A potted power converter in a floating robot loses up to 60 W through its base, and the sea has to take that heat. Design the seat between the converter and the hull's bottom, a 2 mm aluminium sheet with water of up to 25 °C under it. The converter's base is 140 × 76 mm and 3 mm thick at the flange, with four M4 screws at ±64 and ±28 mm from its centre. No screw may pierce the hull. The compartment is 116 mm wide inside, and the seat may be 200 long and 15 high. Thirty are needed a year.

The 2 mm bottom is too thin to thread without piercing it, so the seat supplies the threads and spreads the heat. I saw it from 6061 flat bar, 150 × 80 × 6 mm, which leaves 5 mm beyond the base at each end and 2 at each side for the weld.

Four M4 holes are tapped right through. The hull's skin closes them from below, and an M4 × 8 screw gets 5 mm of thread. The plate is welded all round.

60 W over 0.012 m² is 5 kW/m². Through 8 mm of aluminium that costs under 1 K where plate and skin touch, so the water film decides: at an assumed 500 W/m²K it adds about 10 K, to be tested. The top face is masked when the hull is coated, and the converter lies on bare metal in thermal paste.

The part in CadQuery (millimetres):

```python
"""Cold plate. Its face is left bare, and the converter lies on it in thermal paste. The skin shuts its holes from below."""

import cadquery as cq

CONVERTER_HOLES = (64, 28)
COLD_PLATE = (150, 80, 6)  # welded all round on the wetted bottom, it takes the converter's 60 W
SIDES = (-1, 1)


def corners_of(x, y):
    return [(a * x, b * y) for a in SIDES for b in SIDES]


result = (
    cq.Workplane("XY")
    .box(*COLD_PLATE, centered=(True, True, False))
    .translate((0, 0, -COLD_PLATE[2]))
    .cut(
        cq.Workplane("XY")
        .pushPoints(corners_of(*CONVERTER_HOLES))
        .circle(4 / 2)  # M4
        .extrude(-COLD_PLATE[2])
    )
)
```
